Inside a vacuum interrupter, metal vapour from the arc would burn and coat the thin bellows that seals the moving stem. A shield on the stem must keep it off. The datum is a shoulder on the stem, Ø39 above and Ø32 below, facing down. The shield sits against it, and the bellows, Ø54 and 81.5 mm long, is brazed to the shield's underside and hangs round the stem. Shield and stem rise 10 mm as the contacts close. They pass through a fixed lip of Ø74 bore, whose lower edge is 7 mm below the shoulder when the contacts are open; this lip is at another voltage, with 60 kV impulses across the whole interrupter. All joints are made in a vacuum furnace. Yearly need: 1800.

A cup, open downward, does the job: its floor is brazed under the shoulder and its skirt hangs round the bellows. At Ø62 outside it leaves 3 mm to the bellows and 6 mm to the lip. It is 36 mm deep. With the contacts open, a straight line from the lip's lower edge past the rim meets the bellows 55 mm below the shoulder, so about the lowest third stays open to vapour thrown back from the lip; as the contacts part, it is nearly half.

I draw it from 1 mm 304L, which stands the furnace. The blank is about Ø111 for a cup of Ø61 at mid-wall, a ratio of 1.8, so one draw is enough. The inside corner has a 3 mm radius. The floor is pierced to Ø32.1, which leaves 0.05 mm a side for the braze.

A sharp rim would start a flashover, so the barrel rounds it.

The part in CadQuery (millimetres):

```python
"""Bellows shield."""

import cadquery as cq

SHIELD_T = 1
STEM_D = 32
BRAZE_GAP = 0.05


def shield(hole, r, height):
    return (
        cq.Workplane("XY")
        .circle(r)
        .extrude(-height)
        .edges(">Z")
        .fillet(4 * SHIELD_T)
        .faces("<Z")
        .shell(-SHIELD_T)
        .faces(">Z")
        .workplane(origin=(0, 0, 0))
        .hole(hole)
    )


def make_bellows_shield():
    return shield(STEM_D + 2 * BRAZE_GAP, 31, 36)


result = make_bellows_shield()
```
